This plate joins the two guide blocks of a belt-driven carriage to the plate above; heights are from the machine base, lengths from the carriage's middle. The blocks are 68 x 34 mm with tops at height 51, centred at ±56, each with four M4 threads on 26 x 26 and a grease port at ±28; the 15 mm rail's top is at 42, and the plate runs in a 52 mm slot, whose sides end at height 65. Two belt locks 50 wide, with lips 40 apart, slide at height 53 beyond ±56 and reach in to ±36 above height 56, and the belt's spare ends, 45 wide, lie between them at heights 60.5 to 65; the upper plate rests at 72.5, fits over this plate with a recess 55.05 wide from height 66, is held by eight M4 screws at ±10 and ±30, 14.5 mm either side of centre, feeds grease 24.2 mm off centre at ±28, on opposite sides, and brings 1,500 N down and 450 N sideways at height 85, while buffers at height 47.5 strike the ends at ±137, indoors, in 400 axes a year.

Everything has to pass through or beside this plate, so it is milled from 6061, then drilled and anodised. Up to height 66 it is 51.4 mm wide, 0.3 mm clear of the slot on each side; above the slot it widens to 55 mm, to fit the upper plate's recess.

Below, a pocket takes both blocks, which lie against one wall for alignment. The last 40 mm at each end stay solid for the buffers, apart from the groove that clears the rail. On top, a deck 39 mm wide runs between the locks' lips, and ledges beside it carry them.

In the middle, a bridge 72 mm long rises to the upper plate. The belt's ends lie in a passage through it, 45.4 mm wide, with an 18 mm mouth above that lets a T-slot cutter in.

Grease goes down beside the belt, across beneath it and into the block. Only 3 mm of wall is left beside the passage, so the way narrows there to 1.4 mm and keeps 0.8 mm of metal on each side.

CAD program (CadQuery, mm):

```python
"""Intermediate plate."""

import cadquery as cq

SUNK_HEAD = {3: (6.72, 2), 4: (8.96, 2.5)}  # ISO 10642: head, key
PITCH = {3: 0.5, 4: 0.7, 5: 0.8, 6: 1, 8: 1.25, 10: 1.5, 12: 1}
CLEAR = {3: 3.4, 4: 4.5, 5: 5.5, 6: 6.6}
BELT_W = 45
RAIL_Z = 27
RAIL_W = 15
RAIL_H = 15
BLOCK_L = 68
BLOCK_W = 34
BLOCK_TOP = 24
BLOCK_X = 56
BLOCK_HOLES = [(x, y) for x in (-13, 13) for y in (-13, 13)]
BLOCK_SCREWS = [(at + x, y) for at in (-BLOCK_X, BLOCK_X) for x, y in BLOCK_HOLES]
CARRIAGE_Z = 66
PLAY = 0.2
MID_L, MID_W, MID_FOOT, MID_Z, MID_TOP = 274, 51.4, 40, RAIL_Z + BLOCK_TOP, 72.5
DECK_W, DECK_Z, LEDGE_END, LEDGE_R = 39, 55.5, 37, 8
BRIDGE_L = 72
BRIDGE_W = 55
POCKET_R = 7
RAIL_PLAY = 1
BLOCK_SEAT_L = 2 * (BLOCK_X + POCKET_R) + BLOCK_L
MID_SCREWS = [(x, y) for x in (-30, -10, 10, 30) for y in (-14.5, 14.5)]
PASSAGE_W, PASSAGE_MOUTH, PASSAGE_Z = BELT_W + 2 * PLAY, 18, 60
LOCK_SEAT = 53
GREASE_X = 28
WAY_D, WAY_Y, WAY_MOUTH, NECK_D, NECK_Z, NECK_L = 1.5, -(MID_W + PASSAGE_W) / 4, 2, 1.4, 67, 11
CROSS_Z = 55.5
CROSS_L = 49.1
STOPPER_THREAD = 8


def level(z):
    """A horizontal workplane at the given height."""
    return cq.Workplane("XY", origin=(0, 0, z))


def drilled(diameter, depth):
    """A hole that ends in the drill's point, sunk from the origin."""
    return (
        cq.Workplane("XZ")
        .polyline([(0, 0), (diameter / 2, 0), (diameter / 2, -depth), (0, -depth - 0.3 * diameter)])
        .close()
        .revolve(360, (0, 0), (0, 1))
    )


def band(length, width, low, high):
    """A centred block, given by its two heights."""
    return level(low).rect(length, width).extrude(high - low)


plate = band(MID_L, MID_W, MID_FOOT, DECK_Z).cut(
    band(MID_L, RAIL_W + 2 * RAIL_PLAY, MID_FOOT, RAIL_Z + RAIL_H + RAIL_PLAY)
)

# The blocks lie against the wall on the datum side; the solid ends meet the buffers
plate = plate.cut(
    band(BLOCK_SEAT_L, BLOCK_W + 2 * PLAY, MID_FOOT, MID_Z)
    .edges("|Z")
    .fillet(POCKET_R)
    .translate((0, PLAY, 0))
)

# Ledges on which the locks slide
plate = plate.cut(
    level(LOCK_SEAT)
    .rarray(MID_L, DECK_W + 2 * LEDGE_R, 2, 2)
    .slot2D(MID_L - 2 * LEDGE_END, 2 * LEDGE_R)
    .extrude(DECK_Z - LOCK_SEAT)
)

bridge = (
    band(BRIDGE_L, MID_W, DECK_Z, CARRIAGE_Z)
    .union(band(BRIDGE_L, BRIDGE_W, CARRIAGE_Z, MID_TOP))
    # The belt's spare ends lie in this passage
    .cut(band(BRIDGE_L, PASSAGE_W, PASSAGE_Z, CARRIAGE_Z))
    .cut(band(BRIDGE_L, PASSAGE_MOUTH, PASSAGE_Z, MID_TOP))
)

plate = (
    plate.union(bridge)
    .copyWorkplane(level(DECK_Z))
    .pushPoints(BLOCK_SCREWS)
    .cskHole(CLEAR[4], SUNK_HEAD[4][0], 90, depth=DECK_Z - MID_Z)
    .copyWorkplane(level(MID_TOP))
    .pushPoints(MID_SCREWS)
    .hole(4, MID_TOP - CARRIAGE_Z)
)

# The grease goes down beside the belt, across beneath it, and down into the block
way = (
    drilled(WAY_MOUTH, MID_TOP - NECK_Z)
    .union(drilled(NECK_D, MID_TOP - NECK_Z + NECK_L))
    .translate((GREASE_X, WAY_Y, MID_TOP))
)
cross = (
    drilled(6 - PITCH[6], CROSS_L)
    .union(cq.Workplane("XY").circle(6 / 2).extrude(-STOPPER_THREAD))
    .rotate((0, 0, 0), (1, 0, 0), -90)
    .translate((GREASE_X, MID_W / 2, CROSS_Z))
)
for angle in (0, 180):
    for tool in (way, cross):
        plate = plate.cut(tool.rotate((0, 0, 0), (0, 0, 1), angle))

result = (
    plate.copyWorkplane(level(CROSS_Z))
    .pushPoints([(-GREASE_X, 0), (GREASE_X, 0)])
    .hole(WAY_D, CROSS_Z - MID_Z)
)
```
